- Crosspiece at the top of a sliding post; it carries a bench's two thigh pads.
- Datum: the middle of the post's cut top. The post is a 60 × 20 mm tube, 60 mm across the bench, cut 10° off square.
- Two pad plates, 76 mm long and 52 mm across the bench, centred 120 mm to either side. They lie on a face at right angles to the cut, 12.5 mm from the datum, with their centres 12.5 mm beyond the cut.
- Each plate needs support across its whole 52 mm.
- Load: 500 N anywhere on one pad. A pad reaches 196 mm out from the middle and 140 mm beyond its plate's centre.
- Joined to post and plates for good, then powder coated.
- 20,000 a year.

One pad loaded alone both bends and twists this piece, which calls for a closed section. A 25 × 25 × 1.5 mm square tube puts its faces just where the post's cut and the plates need them. The post's sloping end is 20.3 mm deep, so it stands within the 25 mm face and can be welded all round.

Bending is worst at the post's edge, with the load at the pad's outer side: 500 × (196 − 30) = 83 N·m, or 85 MPa. A load at the pad's far end adds 70 N·m of twist, about 42 MPa in shear. Together they come to some 110 MPa, so ordinary S235 will do.

The tube is 292 mm long and ends flush with the plates' outer edges, so they are carried right across. It is a straight sawn length without holes, and its open ends take stock plugs.

CAD program (CadQuery, mm):

```python
"""Carrier. x runs across the bench; the origin is the tube's middle, 12.5 mm beyond the middle of the post's cut."""

import cadquery as cq

SQUARE_TUBE = (25, 25, 1.5)
PLATE_W = 52
THIGH_Y = 120
CARRIER_L = 2 * THIGH_Y + PLATE_W  # it runs under the whole of each plate


def box_section(tube, length):
    width, depth, wall = tube
    outer = (
        cq.Workplane("YZ")
        .rect(width, depth)
        .extrude(length / 2, both=True)
        .edges("|X")
        .fillet(2 * wall)
    )
    inner = (
        cq.Workplane("YZ")
        .rect(width - 2 * wall, depth - 2 * wall)
        .extrude(length / 2, both=True)
        .edges("|X")
        .fillet(wall)
    )
    return outer.cut(inner)


result = box_section(SQUARE_TUBE, CARRIER_L)
```
